- Closes one side of a robot's shoulder; two per arm, 600 a year.
- Datum: the flat end of the shoulder's rim, 192 mm across outside.
- The rim's bore is 182 mm for the first 7.5 mm, then 180 mm to at least 14 mm deep.
- Two M4 set screws come in radially through the rim, 4 mm below its end.
- Under one of the caps, a disc 172 mm across lies 6 to 14 mm below the rim's end. Screw heads on it stand up to 2 mm above the rim, within 41 mm of the centre.
- It must keep out dust and a water jet, and come off for service; the rim has notches for levers.
- No working load beyond knocks.

No screws can go through the face without new holes to seal, so the cap plugs into the bore and the two set screws grip it. It's turned from 6061, since every surface is round.

The spigot is 179.9 mm across and 13.5 mm long. An O-ring of 1.5 mm cord sits 9 to 11 mm below the rim. There it has passed the 182 mm relief without scraping and seals in the 180 mm bore. The set screws bear 4 mm down, outside the O-ring, so their threads can't leak inward.

The spigot's wall is 3 mm, which leaves 1 mm round the 172 mm disc. Above the rim the cap rises 8 mm with a 4 mm roof, so the tallest screw heads have 2 mm of air. Its outside matches the rim at 192 mm and ends in a 3 mm round edge.

The part in FreeCAD (millimetres):

```python
"""Shoulder cap."""

import FreeCAD as App
import Part
from FreeCAD import Vector
import math

LEAD_IN = 0.5
PLAY = 0.04
WIDE_PLAY = 0.12
CORD = 1.5
BARREL_R = 96
RIM_Y = 106
RIM_BORE = 180
CAP_Y = 114
CAP_T = 4
CAP_SPIGOT = 13.5


def pilot(bore_d):
    """The radius of a spigot that slides into that bore."""
    return (bore_d - (PLAY if bore_d <= 80 else WIDE_PLAY)) / 2


CAP_H, CORD_DEPTH = CAP_Y - RIM_Y, 0.78 * CORD
CAP_RING = RIM_BORE / 2 - CORD_DEPTH

spigot_r = pilot(RIM_BORE)
inside_r = RIM_BORE / 2 - 3
round_r = 3

# Half section as (radius, height), from the top round inwards and back to it
points = [
    (BARREL_R - round_r, CAP_H),
    (0, CAP_H),
    (0, CAP_H - CAP_T),
    (inside_r, CAP_H - CAP_T),
    (inside_r, -CAP_SPIGOT),
    (spigot_r - LEAD_IN, -CAP_SPIGOT),
    (spigot_r, -CAP_SPIGOT + LEAD_IN),
    # cord groove
    (spigot_r, -11),
    (CAP_RING, -11),
    (CAP_RING, -9),
    (spigot_r, -9),
    (spigot_r, 0),
    (BARREL_R, 0),
    (BARREL_R, CAP_H - round_r),
]
corners = [Vector(r, 0, z) for r, z in points]
edges = [Part.LineSegment(a, b).toShape() for a, b in zip(corners, corners[1:])]

middle = Vector(BARREL_R - round_r + round_r * math.cos(math.pi / 4), 0,
                CAP_H - round_r + round_r * math.sin(math.pi / 4))
edges.append(Part.Arc(corners[-1], middle, corners[0]).toShape())

profile = Part.Face(Part.Wire(edges))
result = profile.revolve(Vector(0, 0, 0), Vector(0, 0, 1), 360)
Part.show(result)
```
